A store for soft wet beads on top of a flying toy. It is filled by hand, then screwed in mouth down.

Needs:
- Hold at least 45 gel beads of 7.8 mm, and show how many are left.
- Light: every gram shortens the flight.
- Survive a fall from 2 m onto a hard floor.

Fits, measured upward from the ledge on which the mouth rests:
- Collar: bore 23.7 mm, top edge at 9.1 mm. Inside is one right-handed thread turn, 0.55 mm high, pitch 3 mm. The middle of its ridge starts 4.3 mm up.
- The ledge's opening is 21.6 mm across, and beads must pass without catching.
- The carrying case allows 70 mm of height.

Beads are wet with tap water, at 5 to 30 °C. One bottle per aircraft, 100,000 a year.

Clear, light and hard to break points to PET, and a closed shape with a narrower neck points to blow moulding. The wall is 0.7 mm.

The body is 31.4 mm across and the bottle 54 mm tall, well under the 70 mm allowed. Inside, the body holds about π × 15² × 41 = 29,000 mm³. Half filled by beads of 248 mm³ each, that is 58, so 45 go in loosely.

The neck is 22.4 mm outside and 21.0 mm inside, so a 7.8 mm bead has ample room and meets no step at the ledge's wider opening. One turn of thread stands out 0.55 mm. Its crest is 23.5 mm across, 0.1 mm clear of the collar all round.

The shoulder stays 1.6 mm above the collar, so the mouth seats first. Shoulder and end are generously rounded, which helps the blown wall stay even and spreads a blow. The end is dished inward by 1 mm, for the bottle to stand by itself on a ring about 22 mm across while it is filled. A flat blown end bulges a little and has the gate mark in its middle, so the bottle would rock. The dish takes about 160 mm³ of the room inside, less than one bead.

CAD program (CadQuery, mm):

```python
"""Bottle, drawn mouth down as it stands in the collar. Its mouth is at z = 96, and the collar's ledge at z = 95.9."""

import math
import cadquery as cq

BOTTLE_D, BOTTLE_TOP, BOTTLE_SHOULDER, NECK_D, NECK_END, BOTTLE_WALL = 31.4, 150, 107, 22.4, 96, 0.7
BOTTLE_DISH = (10.6, 3, 1)  # radius of its rim and of its flat middle, and its depth
NECK_PITCH = 3
THREAD_DEPTH = 0.55
THREAD_W = (1.5, 0.7)
THREAD_Z = 99.15


def thread_turn(root, z):
    """One right-handed turn of the bottle's thread, standing out from the radius root."""
    (base, tip), crest = THREAD_W, root + THREAD_DEPTH
    path = cq.Wire.makeHelix(NECK_PITCH, NECK_PITCH * 0.97, root, center=cq.Vector(0, 0, z))
    return (
        cq.Workplane("XZ")
        .polyline([(root - 0.15, z - base / 2 - 0.1), (crest, z - tip / 2), (crest, z + tip / 2), (root - 0.15, z + base / 2 + 0.1)])
        .close()
        .sweep(path, isFrenet=True)
        .rotate((0, 0, 0), (0, 0, 1), 20)
    )


def bottle_profile(inset=0.0):
    """Half the bottle's section, drawn inward by inset and open past the mouth."""
    r, neck, (rim, middle, depth) = BOTTLE_D / 2, NECK_D / 2, BOTTLE_DISH
    mouth = NECK_END - 3 * inset
    corners = [(0, mouth - inset), (neck, mouth - inset), (neck, BOTTLE_SHOULDER - 0.3, 0.8), (r, BOTTLE_SHOULDER + 0.7, 3.6), (r, BOTTLE_TOP, 4.6), (rim, BOTTLE_TOP), (middle, BOTTLE_TOP - depth), (0, BOTTLE_TOP - depth)]  # a dished bottom, which stands on its ring
    spots = [cq.Vector(p[0], p[1], 0) for p in corners]
    profile = cq.Workplane("XZ").moveTo(0, mouth)
    for k in range(1, len(corners) - 1):
        a, b = (spots[k] - spots[k - 1]).normalized(), (spots[k + 1] - spots[k]).normalized()
        corner = spots[k] + cq.Vector(0, 0, 1).cross(a + b) * (inset / (1 + a.dot(b)))
        if len(corners[k]) > 2:
            radius, half = corners[k][2] - inset * math.copysign(1, a.cross(b).z), math.acos(a.dot(b)) / 2
            start = corner - a * (radius * math.tan(half))
            middle_spot = corner + (b - a).normalized() * (radius * (1 / math.cos(half) - 1))
            end = corner + b * (radius * math.tan(half))
            profile = profile.lineTo(start.x, start.y).threePointArc((middle_spot.x, middle_spot.y), (end.x, end.y))
        else:
            profile = profile.lineTo(corner.x, corner.y)
    return profile.lineTo(0, BOTTLE_TOP - depth - inset).close()


def bottle_solid(inset=0.0):
    return bottle_profile(inset).revolve(360, (0, 0, 0), (0, 1, 0))


result = (
    bottle_solid()
    .union(thread_turn(NECK_D / 2, THREAD_Z))
    .cut(bottle_solid(BOTTLE_WALL))
)
```
